A honey press stands loose on a kitchen table on three of these.

- Top: welded to the flat underside of a 2 mm stainless tray, which is flat from 114 to 164 mm from the press's axis. The legs stand 120 degrees apart.
- Under the tray hangs an outlet elbow that reaches 53 mm down. A bowl 85 mm high must pass below it.
- Near the table, 5 mm tie rods run from each leg to both of the others and are welded to its inner side.
- Load: the press with its comb weighs about 230 N. Turning the handle twists the whole press with up to 15 N m.
- Wet with honey and washing water; no coating.
- 9,000 a year, made in a sheet-metal shop.

Elbow and bowl take 138 mm, so a height of 150 leaves 12 mm to spare.

The weight is nothing; the twist matters. With the feet centred about 150 mm out, 15 N m puts 33 N sideways on each, or 5 N m at the tray. A flat strip of 2 mm, 60 mm wide, would bend at about 125 MPa across its thin way and feel loose. Folded once into a 32 x 32 mm angle, the same metal is stiff in both directions, and its L-shaped end gives the weld a broad footing.

I use 2 mm 304, the same gauge as the tray, so neither side of the weld burns through first. The blank is cropped from strip as wide as the leg is high, which leaves no scrap, and is folded on the brake with an inside radius of 2 mm. The ends stay square. With its corner outward, the leg offers the tie rods its inner faces.

The model, in FreeCAD:

```python
"""Leg, with its foot at z = 0 and its top at the tray.

The origin is the outer corner before rounding; the press's axis
stands 163 mm from it, midway between the two flanges.
"""

import FreeCAD as App
import Part
from FreeCAD import Vector

SHEET = 2  # the tray's gauge too
LEG_H, LEG_W, LEG_BEND = 150, 32, 2


def nearest_edge(shape, point):
    return min(shape.Edges, key=lambda e: e.CenterOfMass.distanceToPoint(point))


profile = Part.makePolygon(
    [
        Vector(0, 0, 0),
        Vector(LEG_W, 0, 0),
        Vector(LEG_W, SHEET, 0),
        Vector(SHEET, SHEET, 0),
        Vector(SHEET, LEG_W, 0),
        Vector(0, LEG_W, 0),
        Vector(0, 0, 0),
    ]
)
leg = Part.Face(profile).extrude(Vector(0, 0, LEG_H))

outer = nearest_edge(leg, Vector(0, 0, LEG_H / 2))
leg = leg.makeFillet(LEG_BEND + SHEET, [outer])
inner = nearest_edge(leg, Vector(SHEET, SHEET, LEG_H / 2))
leg = leg.makeFillet(LEG_BEND, [inner])

result = leg
Part.show(result)
```
